- One of a pair on which a small crusher's moving jaw swings.
- Measured outward from the tool's middle plane: the jaw's cheek lies from 8 to 10 mm, bored 7 mm; a skin on it from 10 to 11 mm has a 7.3 mm hole; the fixed side wall starts at 14.5 mm.
- Pivot pin: 4.96 mm, stainless steel, held from turning.
- The jaw swings 53 degrees in about 1.5 seconds and must stay central.
- Load: about 550 N on each bush, when a hard lump is bitten close to the pivot.
- Dust and water get in. 600 a year.

The cheek is only 2 mm thick, and running directly on the pin it would see 550 / (5 × 2) = 55 MPa and wear quickly. A brass bush 10.3 mm long brings that down to about 11 MPa. It is cheap to turn from C360 bar and can be pressed out when worn.

The bush goes in from outside. Its 10 mm collar stops on the skin and fills the space toward the side wall, 3.3 mm long, so that 0.2 mm is left free. The two collars therefore keep the jaw central without separate washers. The 7.03 mm seat grips in the cheek's 7 mm bore and passes freely through the skin's larger hole. Beyond the cheek, another 4 mm, eased to 6.8 mm, reaches inward purely for bearing length. Bore and seat are turned in one holding, so they run true to each other. Pressing in closes the bore by about 0.02 mm, half of its play on the pin, so it is reamed to 5 mm once more in place.

The part in CadQuery (millimetres):

```python
"""Jaw bush. z = 0 is the collar's outer face, 14.3 mm from the tool's middle plane; z runs inward, toward that plane."""

import cadquery as cq

PRESS = 0.03
EDGE = 0.3                       # lead-in chamfer
PIN_D = 5
SLEEVE_D = 7
SKIN_T = 1
SIDE_IN = 14.5
MOVING_T, MOVING_IN = 2, 8
MOVING_OUT = MOVING_IN + MOVING_T
MOVING_HALF = MOVING_OUT + SKIN_T
END_PLAY = 0.2                   # a side, between brazed plates
SLEEVE_HALF = SIDE_IN - END_PLAY
JAW_COLLAR_D = 10
EASED_D = 6.8
JAW_BUSH_IN = 4


def collared(collar_d, collar, tight, eased):
    """The section of a sleeve for a linkage pin: so long a collar, a press seat and an eased end, up from z = 0."""
    seat, end = collar + tight, collar + tight + eased
    return [
        (PIN_D / 2, 0),
        (collar_d / 2 - EDGE, 0),
        (collar_d / 2, EDGE),
        (collar_d / 2, collar),
        ((SLEEVE_D + PRESS) / 2, collar),
        ((SLEEVE_D + PRESS) / 2, seat),
        (EASED_D / 2, seat + EDGE),
        (EASED_D / 2, end - EDGE),
        (EASED_D / 2 - EDGE, end),
        (PIN_D / 2 + 0.2, end),
        (PIN_D / 2, end - 0.2),
    ]


JAW_BUSH = collared(JAW_COLLAR_D, SLEEVE_HALF - MOVING_HALF, MOVING_HALF - MOVING_IN, MOVING_IN - JAW_BUSH_IN)

result = (
    cq.Workplane("XZ")
    .polyline(JAW_BUSH)
    .close()
    .revolve(360, (0, 0, 0), (0, 1, 0))
)
```
